At the end of a bus ramp's folding link, a roller turns on a fixed sleeve and runs in a slot 21.2 mm wide; this part closes the sleeve and keeps the roller and a plastic washer from coming off sideways. The sleeve's outer end is the datum: it is 15.9 mm in diameter and threaded M10 × 1 for its full 15 mm, and the washer, 38 mm across and 1 mm thick, sits just inside that end. When the ramp is folded, a fixed wall stands 8.4 mm outside the datum. The sleeve carries the roller's load, so only sideways rubbing and knocks arrive here, in salt water and grit, and 1600 a year are required.

The roller's load does not reach the head, so a disc 2.5 mm thick is enough, and it stays well clear of the wall. A socket or hexagon that thin would round off. Four open notches, 5 mm wide, take a pin spanner instead.

The head is 32 mm across. It overlaps the 21.2 mm slot by 5.4 mm on each side, so it cannot pull through the slot even if the plastic washer wears away.

The thread is M10 × 1 and ends 11.5 mm below the head, inside the 15 mm sleeve. A relief 1.5 mm long and 8.5 mm in diameter lets the head seat flat on the sleeve's end, and threadlocker holds it against the knocks.

It is turned, threaded and parted off from 420 stainless bar, then the notches are milled. The bar comes soft, at about 200 HB, so the finished bolt is hardened and tempered at about 200 °C, to about 50 HRC. The hard steel resists wear from grit under the head, and there is no plating to rub off.

The model, in OpenSCAD:

```openscad
// Pivot bolt.

$fn = 96;

CAP_D = 32;
CAP_T = 2.5;
NOTCH_W = 5;
NOTCH_AT = 12;
THREAD = 10;
THREAD_START = 0.8;
RELIEF_D = 8.5;
RELIEF_W = 1.5;
STUD_L = 11.5;
eps = 0.01;

// Thread that hangs from z = 0, with its relief and chamfer.
module thread_end() {
    rotate_extrude()
        polygon([
            [0, -STUD_L],
            [THREAD / 2 - THREAD_START, -STUD_L],
            [THREAD / 2, -STUD_L + THREAD_START],
            [THREAD / 2, -RELIEF_W],
            [RELIEF_D / 2, -RELIEF_W],
            [RELIEF_D / 2, eps], // runs into the head
            [0, eps]
        ]);
}

// Head that stands on z = 0, with four notches for the pin spanner.
module notched_head(thickness) {
    difference() {
        cylinder(d = CAP_D, h = thickness);

        for (a = [45 : 90 : 315])
            rotate([0, 0, a])
                translate([0, 0, -eps])
                    linear_extrude(thickness + 2 * eps)
                        hull()
                            for (x = [NOTCH_AT, NOTCH_AT + CAP_D / 2])
                                translate([x, 0])
                                    circle(d = NOTCH_W);
    }
}

union() {
    notched_head(CAP_T);
    thread_end();
}
```
